Once a turn, an indexing table must break the beam of the machine's slotted optical switch. Design the piece that does it. Heights from the fixing screws, radii from the table axis, blade direction 0°; mm.
- Table rim: radius 35, with M2.5 threads at ±13.5°, 4.5 deep. Screws are M2.5 x 5 on spring washers, 3.9 across and 0.65 thick.
- Fixture: may overhang the rim from height 7.2 up.
- Fixed housing: top at height -3, out past the switch.
- Switch: stands on the housing, up to 9 high, its slot open at the top and centred at radius 49.

It turns at up to 300 rpm both ways and carries no load but its own weight. Dry workshop, some handling. 1,200 a year.

The piece must climb from the rim, pass under an overhanging fixture and drop into the slot. One strip of 0.6 mm stainless sheet does that: a laser-cut tee with four bends, needing no paint.

The foot is 5 mm high and bent twice into three flats. One lies under each screw and one under the arm, so all touch the round rim and the screws pull square. The holes are 2.9 mm.

The arm is 7 mm wide. It rises to height 7, which leaves 0.2 mm under the fixture and 0.4 mm over the switch, runs outward, and turns down at radius 48.7 to 49.3, in the middle of the slot. It ends level with the screws, 3 mm above the housing. A screw head under the blade must therefore be low.

Both gaps hold only if the arm's height is set at assembly. The 2.9 mm holes let the piece sit 0.2 mm high or low on its M2.5 screws, and bending adds about 0.2 mm either way. Together that is 0.4 mm: enough to touch the tallest switch, or to stand 0.2 mm into the fixture's room. So, before the fixture goes on, lay a straightedge across the table's top face and out over the arm, hold the arm's outer end against a 0.2 mm feeler under it, and tighten the screws. The play in the holes then takes up the bending error.

At 300 rpm the blade feels 31.4² × 0.049 = 48 m/s², about five times its weight, so thin sheet is enough.

The part in CadQuery (millimetres):

```python
"""Home flag. Origin: the table axis at the height of the screws; the flag points along +x."""

import math
import cadquery as cq

CLEARANCE = {2.5: 2.9, 3: 3.4, 4: 4.5}
RING_D = 70
FLAG_T, FLAG_BEND_R = 0.6, 0.6
FLAG_W, FLAG_REACH, FLAG_TOP, FLAG_DROP = 7, 49.3, 7, 7  # just under the output face, clear of a wide fixture
FOOT_H, FOOT_END, FOOT_BEND_R, FOOT_CORNER_R = 5, 3.2, 3, 1
FLAG_SCREW_ANGLE = 13.5
FLAG_M = 2.5


def foot_line(r):
    """The corners of the foot's three flats at distance r from the axis, from -y to +y."""
    angle = math.radians(FLAG_SCREW_ANGLE)
    knee = r * math.tan(angle / 2)  # from the middle to each bend, and from there to the screw
    x = r * math.cos(angle) - FOOT_END * math.sin(angle)
    y = r * math.sin(angle) + FOOT_END * math.cos(angle)
    return [(x, -y), (r, -knee), (r, knee), (x, y)]


r = RING_D / 2

# foot: three flats that lie on the rim, one under the arm and one under each screw
foot = (
    cq.Workplane("XY")
    .workplane(offset=-FOOT_H / 2)
    .polyline(foot_line(r) + foot_line(r + FLAG_T)[::-1])
    .close()
    .extrude(FOOT_H)
)
foot = foot.edges("|Z").edges(">>X[-2]").fillet(FOOT_BEND_R)
foot = foot.edges("|Z").edges(">X").fillet(FOOT_BEND_R + FLAG_T)
foot = foot.edges().filter(lambda edge: abs(edge.Length() - FLAG_T) < 1e-3).fillet(FOOT_CORNER_R)

# arm: up the rim, outward, and down through the switch's slot
arm = (
    cq.Workplane("XY", origin=(r, 0, FLAG_TOP - FLAG_DROP))
    .box(FLAG_REACH - r, FLAG_W, FLAG_DROP, centered=(False, True, False))
    .edges("|Y and >Z")
    .fillet(FLAG_BEND_R + FLAG_T)
)
inside = (
    cq.Workplane("XY", origin=(r + FLAG_T, 0, FLAG_TOP - FLAG_DROP))
    .box(FLAG_REACH - r - 2 * FLAG_T, FLAG_W, FLAG_DROP - FLAG_T, centered=(False, True, False))
    .edges("|Y and >Z")
    .fillet(FLAG_BEND_R)
)
flag = foot.union(arm.cut(inside))

screw_hole = (
    cq.Workplane("YZ")
    .workplane(offset=r)
    .circle(CLEARANCE[FLAG_M] / 2)
    .extrude(2 * FLAG_T, both=True)
)
for side in (-1, 1):
    flag = flag.cut(screw_hole.rotate((0, 0, 0), (0, 0, 1), side * FLAG_SCREW_ANGLE))

result = flag
```
